Where one arm of a spraying drone plugs into the body, a carrier in each half of the joint holds half of an electrical connector and half of a hose coupling, and the same piece must serve both halves, so 120 are needed a year. It sits flush in the end of a 62.6 mm bore with three notches, 5 mm wide and 2.5 deep, at 0° and ±140°; from the bore's axis, the 13 x 26 mm connector is centred 8 mm toward the 0° notch with its long side across, the 11 mm coupling 16 mm the opposite way, and a pointed 4 mm guide pin 23 mm out at 125°. Both connector and coupling have flanges 1.5 mm wide that push on the carrier from either end as the joint closes, in spray mist, and the parts are bonded in.

The outline is irregular and the number small, so I print it in PA12, which needs no tool and stands the wet.

It is a shallow dish, 62.3 mm across and 5 mm deep, with a 1.6 mm face and rim. A solid disc would only add weight. Round each opening a 1.6 mm collar runs the full 5 mm. It gives the glue a long wall and carries the 1.5 mm flanges at either end, which is what lets one piece serve both halves.

The openings are 0.3 mm over the parts they hold. Three lugs, 4.8 mm wide, drop into the notches and stop the carrier at the right depth. They are spaced unevenly, 140°, 140° and 80°, so it goes in at one angle only.

The guide hole is 4.3 mm and opens to 7.3 mm at the face. In one half the pin is bonded into it; in the other the cone catches the pin's point.

CAD program (CadQuery, mm):

```python
"""Plug carrier E."""

from math import cos, radians, sin
import cadquery as cq

SPIGOT_D = 65
SOCKET_BORE = 62.6
CARRIER_T = 5
CARRIER_WALL = 1.6
PLUG_W = 26
PLUG_H = 13
PLUG_Z = 8
UNION_Z = -16
UNION_D = 11
KEYS_AT, KEY_W, KEY_L = (0, 140, -140), 5, 2.5  # three lugs in notches give each carrier its depth and its angle
GUIDE_R = 23
GUIDE_D = 4
GUIDE_LEAD = 1.5
GUIDES_AT = [75, -75, 100, -100, 125, -125]  # each arm has a place of its own for it, and fits no other socket
SPRAYING = [2, 3, 4, 5]  # the side and rear arms have nozzles


def polar(r, angle):
    return r * cos(radians(angle)), r * sin(radians(angle))


k = 4

r, wall, guide = SOCKET_BORE / 2 - 0.15, CARRIER_WALL, polar(GUIDE_R, GUIDES_AT[k])
plug_h, plug_w = PLUG_H + 0.3, PLUG_W + 0.3
guide_d, union_d = GUIDE_D + 0.3, UNION_D + 0.3

# A cup, open at the bottom
part = (
    cq.Workplane("XY")
    .circle(r).extrude(CARRIER_T)
    .faces("<Z").edges().chamfer(0.4)
    .cut(cq.Workplane("XY").circle(r - wall).extrude(CARRIER_T - wall))
)

# Lugs
lug = (
    cq.Workplane("XY", origin=(r - 1, 0, CARRIER_T - KEY_L))
    .box(SPIGOT_D / 2 - 0.6 - (r - 1), KEY_W - 0.2, KEY_L, centered=(False, True, False))
)
for a in KEYS_AT:
    part = part.union(lug.rotate((0, 0, 0), (0, 0, 1), a))

# Walls around the plug and the bores
bosses = (
    cq.Workplane("XY")
    .pushPoints([(PLUG_Z, 0)]).rect(plug_h + 2 * wall, plug_w + 2 * wall)
    .pushPoints([guide]).circle(guide_d / 2 + wall)
)
if k in SPRAYING:
    bosses = bosses.pushPoints([(UNION_Z, 0)]).circle(union_d / 2 + wall)
part = part.union(bosses.extrude(CARRIER_T))

# Plug opening, and the guide bore with its lead-in
part = (
    part.copyWorkplane(cq.Workplane("XY", origin=(0, 0, CARRIER_T)))
    .pushPoints([(PLUG_Z, 0)]).rect(plug_h, plug_w).cutBlind(-CARRIER_T)
    .pushPoints([guide]).cskHole(guide_d, guide_d + 2 * GUIDE_LEAD, 90)
)
if k in SPRAYING:
    part = part.pushPoints([(UNION_Z, 0)]).hole(union_d)

result = part
```
